Design the base of a hand-tilted rotary table, 120 a year. x runs along the machine's slots from the platen's centre, y across them, z up from the machine table. The slots are 18 mm wide at 63 mm pitch, for M16 bolts.

Two cheeks stand against its sides at y ±235 and carry the tilt axis at x −115, z 130. On both sides, 214 mm trunnion rings turn between y ±217 and ±234.

A 42 mm tilt worm runs in oil along y 180, z 30.7. Its thrust block, 24 mm wide at x −17, passes on up to 9.6 kN either way. A 16 mm block at x −149 guides the other end. A 46 mm wheel, 20 mm wide at x 15, drives the worm and dips in the same oil. A cover 70 mm wide, from x −162 to 66, is screwed on over them.

Level, the housing rests at x 185, z 85. Upright, its two stops land at x −173, y −164 and 153, z 31, and its rear swings down to z 42. Work weighs up to 500 kg. Expect coolant.

The base must carry two cheeks and a loaded worm, yet clear a housing that swings down to 42 mm. I sand-cast the base in GJL-300, stress relieve it, then machine the seats.

- **Height:** 40 mm, which leaves 2 mm under the housing. Six pockets underneath, 22 mm deep, leave an 18 mm deck and save about 10 kg.
- **Bolt slots:** at y ±126 behind and ±63 in front, to match the 63 mm pitch. 
- **Rear seats:** the upright stops land at z 31, below the base's top. The seats there, shared with the rear bolts, are 18 mm high, which leaves room for stop screws.
- **Sides:** recesses of 109 mm radius clear the trunnion rings by 2 mm.
- **Thrust pocket:** 24.1 mm wide, so its walls take the worm's push and the block's screws don't.
- **Oil well:** its floor is at z 5, 4.7 mm below the worm and 2.6 mm below its wheel, with a drain to the rear.

CAD program (build123d, mm):

```python
"""Base."""

from math import asin, cos, degrees, pi, radians, sqrt
from typing import NamedTuple
from build123d import *

UP = (0, 0, 1)
DOWN = (0, 0, -1)
RIGHT = (1, 0, 0)
LEFT = (-1, 0, 0)
FRONT = (0, -1, 0)
STANDING = (Align.CENTER, Align.CENTER, Align.MIN)
PITCH = {3: 0.5, 5: 0.8, 6: 1, 8: 1.25, 10: 1.5, 12: 1.75, 16: 2, 20: 2.5}  # ISO 261, coarse
DRAFT, POCKET_DRAFT, STOCK = 1, 2, 4  # sand castings
CAST_BREAK = 1
CAST_BEVEL = STOCK + CAST_BREAK  # on the pattern


class Holes(NamedTuple):
    """Like holes: mouths, direction, size and depth; fit is drill, ream or tap; sink is a counterbore, cone a countersink."""
    name: str
    places: list
    along: tuple
    d: float
    depth: float
    fit: str = "drill"
    through: bool = False
    sink: tuple = ()
    cone: float = 0
    fine: float = 0
    pitch = property(lambda h: h.fine or PITCH.get(h.d, 0))


class Gearing(NamedTuple):
    """A right-hand worm and its wheel: normal module, 20 degrees pressure angle; throat is the depth of the rim's hollow, if it has one."""
    module: float
    starts: int
    teeth: int
    worm_d: float
    worm_length: float
    width: float
    backlash: float
    throat: float = 0.6
    helix = property(lambda g: degrees(asin(g.starts * g.module / g.worm_d)))
    pitch = property(lambda g: pi * g.module / cos(radians(g.helix)))
    lead = property(lambda g: g.starts * g.pitch)
    radius = property(lambda g: g.teeth * g.pitch / (2 * pi))
    rim = property(lambda g: g.radius + g.module + g.throat)
    centres = property(lambda g: g.radius + g.worm_d / 2)
    worm_tip_d = property(lambda g: g.worm_d + 2 * g.module)
    worm_root_d = property(lambda g: g.worm_d - 2.5 * g.module)

    def root(g, z):
        """Radius of the wheel's root, z from its middle."""
        return g.centres - sqrt((g.worm_d / 2 + 1.25 * g.module) ** 2 - z ** 2)


TILT = Gearing(module=3, starts=1, teeth=54, worm_d=36, worm_length=50, width=30, backlash=0.12, throat=1.5)
INPUT = Gearing(module=2, starts=3, teeth=20, worm_d=26, worm_length=32, width=20, backlash=0.2)
BASE_H = 40
PIVOT_X, PIVOT_Z = -115, 130
TILT_Y, TILT_Z = 180, PIVOT_Z - TILT.centres
INPUT_X, INPUT_Z = 15, TILT_Z + INPUT.centres
PAD_Y = 217
CHEEK_Y = 235
BAND_D = 214
FLANGE_T = CHEEK_Y - PAD_Y
FOOT_Z = 20
FOOT_SCREW_XS = (-175, -50, 55)
FOOT_DOWEL_XS = (-208, 25)
RACE_H = 10
THRUST_BLOCK_W = 24
SEAT_Z = INPUT_X - PIVOT_X - INPUT.width / 2
THRUST_X = PIVOT_X + SEAT_Z - RACE_H - THRUST_BLOCK_W / 2
BLOCKS = [(-149, 16), (THRUST_X, THRUST_BLOCK_W)]  # place and width
BLOCK_ROOMS = (0.2, 0.05)  # each side, in the base: the bearing block only stands on its floor, the thrust block bears on the walls both ways
BLOCK_L = 60
BLOCK_Z = 16
BLOCK_CORNER = 5
BLOCK_SCREWS = (-22, 22)
SNOUT_D = 30
STOP_YS = (-164, 153)
STOP_Z = 188
LEVEL_X = 185
BASE_X, BASE_Y, BASE_CORNER, BASE_PAD_X = (-236, 263), 221, 15, 72
EYE_Y = 184
EYE_Z = 28
BOLT_SLOT, BOLT_SLOT_L, BOLT_PITCH, KEYWAY_DEPTH, KEY_XS = 18, 24, 63, 5, (-200, 230)  # for M16 bolts in T-slots 63 apart and DIN 6322 keys
BOLT_SLOTS = [(x, s * k * BOLT_PITCH) for x, k in zip(BASE_X, (2, 1)) for s in (-1, 1)]
LEDGE_X, LEDGE_Z, LEDGE_R, LEDGES = -162, 18, 10, [(-143, 86), (137, 74)]  # middle and width of the open seats for rear bolts and stop screws
SLOT_ENDS = [Holes("Ends of the bolt slots", [(x + inward * BOLT_SLOT_L, y, z) for x, y in slots], DOWN, BOLT_SLOT, z, through=True, cone=BOLT_SLOT + 2 * CAST_BREAK)
             for slots, inward, z in ((BOLT_SLOTS[:2], 1, LEDGE_Z), (BOLT_SLOTS[2:], -1, BASE_H))]
BASE_POCKET, BASE_POCKET_XS, BASE_POCKET_Y = (108, 100, 22), (-95, 30, 155), 84
WELL_FLOOR, DRAIN_Z = 5, 10  # the tilt gears dip in oil up to their journals
WELL = [(BLOCKS[0][0] - 8, INPUT_X, 14, WELL_FLOOR), (PIVOT_X - 28, PIVOT_X + 29, 46, WELL_FLOOR), (PIVOT_X, THRUST_X - 12, 31, 12), (THRUST_X - 28, THRUST_X - 6, 38, 12),
        (THRUST_X + 6, INPUT_X, 38, 12), (INPUT_X - 15, INPUT_X + 17, 52, WELL_FLOOR), (INPUT_X, INPUT_X + 34, 28, 12)]  # from, to, width, floor
STOP_PAD_X = PIVOT_X + PIVOT_Z - STOP_Z
COVER_T = 3
COVER_WALL = 4
RIDGE_H = 14
HOOD_W = 56
FILLER_X = -50
OIL_CAP_D = 14
COVER_HOLES = [Holes("Screws", [(x, y, COVER_T) for x, y in ((-125, 29.5), (-70, 29.5), (-70, -29.5), (60, 12), (60, -12))], DOWN, 5.5, COVER_T, through=True),
               Holes("Filler", [(FILLER_X, 0, RIDGE_H)], DOWN, OIL_CAP_D, COVER_WALL, "ream", True),
               Holes("Tilt bearing", [(INPUT_X, HOOD_W / 2, INPUT_Z - BASE_H)], FRONT, SNOUT_D + 0.5, COVER_WALL + 5, through=True)]
BASE_HOLES = [
    *[Holes("Cheek screws", [(x, s * CHEEK_Y, FOOT_Z) for x in FOOT_SCREW_XS], (0, -s, 0), 16, 27, "tap") for s in (-1, 1)],
    *[Holes("Cheek dowels", [(x, s * CHEEK_Y, FOOT_Z) for x in FOOT_DOWEL_XS], (0, -s, 0), 10, 18, "ream") for s in (-1, 1)],
    Holes("Block screws", [(x, TILT_Y + y, BLOCK_Z) for x, _ in BLOCKS for y in BLOCK_SCREWS], DOWN, 6, 10, "tap"),
    Holes("Cover screws", [(x, TILT_Y + y, BASE_H) for x, y, _ in COVER_HOLES[0].places], DOWN, 5, 11, "tap"),
    Holes("Drain plug", [(BASE_X[0], TILT_Y, DRAIN_Z)], RIGHT, 10, 11, "tap", fine=1),
    Holes("Drain", [(BASE_X[0], TILT_Y, DRAIN_Z)], RIGHT, 8, WELL[0][0] - BASE_X[0] + 2, through=True),
    Holes("Level stop", [(LEVEL_X, 0, BASE_H)], DOWN, 16, BASE_H, "tap", True),
    Holes("Stop screws", [(STOP_PAD_X, y, LEDGE_Z) for y in STOP_YS], DOWN, 10, LEDGE_Z, "tap", True),
    Holes("Key screws", [(x, 0, KEYWAY_DEPTH) for x in KEY_XS], UP, 6, 12, "tap"),
    Holes("Eyebolts", [(BASE_X[1], s * EYE_Y, EYE_Z) for s in (-1, 1)], LEFT, 12, 24, "tap")]


def drill(*groups):
    for h in groups:
        with Locations(*[Plane(p, z_dir=h.along) for p in h.places]):
            Cylinder(h.d / 2, h.depth, align=STANDING, mode=Mode.SUBTRACT)
            if h.fit == "tap" and not h.through:
                Cylinder((h.d - h.pitch) / 2, h.depth + 3 * h.pitch, align=STANDING, mode=Mode.SUBTRACT)
            if h.sink:
                Cylinder(h.sink[0] / 2, h.sink[1], align=STANDING, mode=Mode.SUBTRACT)
            if h.cone:
                Cone(h.cone / 2, 0, h.cone / 2, align=STANDING, mode=Mode.SUBTRACT)


def block(low, high, mode=Mode.SUBTRACT):
    with Locations(low):
        Box(*(b - a for a, b in zip(low, high)), align=Align.MIN, mode=mode)


def break_edges(edges):
    """Chamfers straight edges of a casting, each given by its start and end."""
    for start, end in edges:
        run = Vector(end) - Vector(start)
        with BuildSketch(Plane(start, z_dir=run), mode=Mode.PRIVATE) as section:
            RegularPolygon(CAST_BREAK, 4)
        extrude(section.sketch, run.length, mode=Mode.SUBTRACT)


def rounded(corners):
    """A polygon of (x, y, corner radius)."""
    with BuildSketch(mode=Mode.PRIVATE) as shape:
        Polygon(*[c[:2] for c in corners], align=None)
        for x, y, r in corners:
            if r:
                fillet(shape.vertices().sort_by_distance((x, y))[0], r)
    return shape.sketch


def rectangle(x0, x1, y, width, r):
    return [(x0, y - width / 2, r), (x1, y - width / 2, r), (x1, y + width / 2, r), (x0, y + width / 2, r)]


def base_casting():
    (x0, x1), y = BASE_X, CHEEK_Y + STOCK
    side = [(x0, y, 7), (BASE_PAD_X, y, 7), (BASE_PAD_X, BASE_Y, 6), (x1 + STOCK, BASE_Y, BASE_CORNER + STOCK)]
    with BuildPart() as casting:
        with BuildSketch(Plane((0, 0, BASE_H + STOCK), RIGHT, DOWN)):
            add(rounded([(x, -y, r) for x, y, r in side] + side[::-1]))
        extrude(amount=BASE_H + 2 * STOCK, taper=DRAFT)
        chamfer(casting.faces().filter_by(Axis.Z).edges(), CAST_BEVEL)
        with BuildPart(mode=Mode.PRIVATE) as pocket:
            with BuildSketch(Plane.XY.offset(-STOCK)):
                RectangleRounded(*BASE_POCKET[:2], 12)
            extrude(amount=BASE_POCKET[2] + STOCK, taper=POCKET_DRAFT)
            fillet(pocket.edges().group_by(Axis.Z)[-1], 6)
        with Locations(*[(x, s * BASE_POCKET_Y) for x in BASE_POCKET_XS for s in (-1, 1)]):
            add(pocket.part, mode=Mode.SUBTRACT)
    return casting.part


BASE_CUTS = [*[(rectangle(BASE_X[0] - 20, LEDGE_X, y, width, LEDGE_R), LEDGE_Z) for y, width in LEDGES],
             *[(rectangle(x - BOLT_SLOT_L - BOLT_SLOT / 2, x + BOLT_SLOT_L + BOLT_SLOT / 2, y, BOLT_SLOT, 8), -1) for x, y in BOLT_SLOTS],
             *[(rectangle(x0, x1, TILT_Y, width, 6), floor) for x0, x1, width, floor in WELL],
             *[(rectangle(x - width / 2 - room, x + width / 2 + room, TILT_Y, BLOCK_L + 1, BLOCK_CORNER), BLOCK_Z) for (x, width), room in zip(BLOCKS, BLOCK_ROOMS)]]  # outline, floor


def base_edges():
    """Start and end of the base's open milled edges: at its front, the ledges and the bolt slots."""
    rear, front = BASE_X
    edges = [((front, -BASE_Y, z), (front, BASE_Y, z)) for z in (0, BASE_H)]
    for y, width in LEDGES:
        edges += [((x, y - half, z), (x, y + half, z)) for x, half, z in ((LEDGE_X, width / 2 - LEDGE_R, BASE_H), (rear, width / 2, LEDGE_Z))]
        for side in (y - width / 2, y + width / 2):
            edges += [((rear, side, BASE_H), (LEDGE_X - LEDGE_R, side, BASE_H)), ((rear, side, LEDGE_Z), (rear, side, BASE_H))]
    for x, y in BOLT_SLOTS:
        z = LEDGE_Z if x == rear else BASE_H
        for side in (y - BOLT_SLOT / 2, y + BOLT_SLOT / 2):
            edges += [((x - BOLT_SLOT_L, side, z), (x + BOLT_SLOT_L, side, z)), ((x, side, 0), (x, side, z))]
    return edges


with BuildPart() as base:
    add(base_casting())
    block((BASE_X[0] - 1, -CHEEK_Y, 0), (BASE_X[1], CHEEK_Y, BASE_H), Mode.INTERSECT)
    block((BASE_X[0] - 1, -BOLT_SLOT / 2, 0), (BASE_X[1], BOLT_SLOT / 2, KEYWAY_DEPTH))
    for outline, floor in BASE_CUTS:
        extrude(Pos(Z=floor) * rounded(outline), BASE_H + 1, mode=Mode.SUBTRACT)
    with Locations(*[Plane((PIVOT_X, s * (PAD_Y - 2), PIVOT_Z), z_dir=(0, s, 0)) for s in (-1, 1)]):  # room for the trunnion flanges
        Cylinder(BAND_D / 2 + 2, FLANGE_T + 2, align=STANDING, mode=Mode.SUBTRACT)
    drill(*SLOT_ENDS, *BASE_HOLES)
    break_edges(base_edges())

result = base.part
```
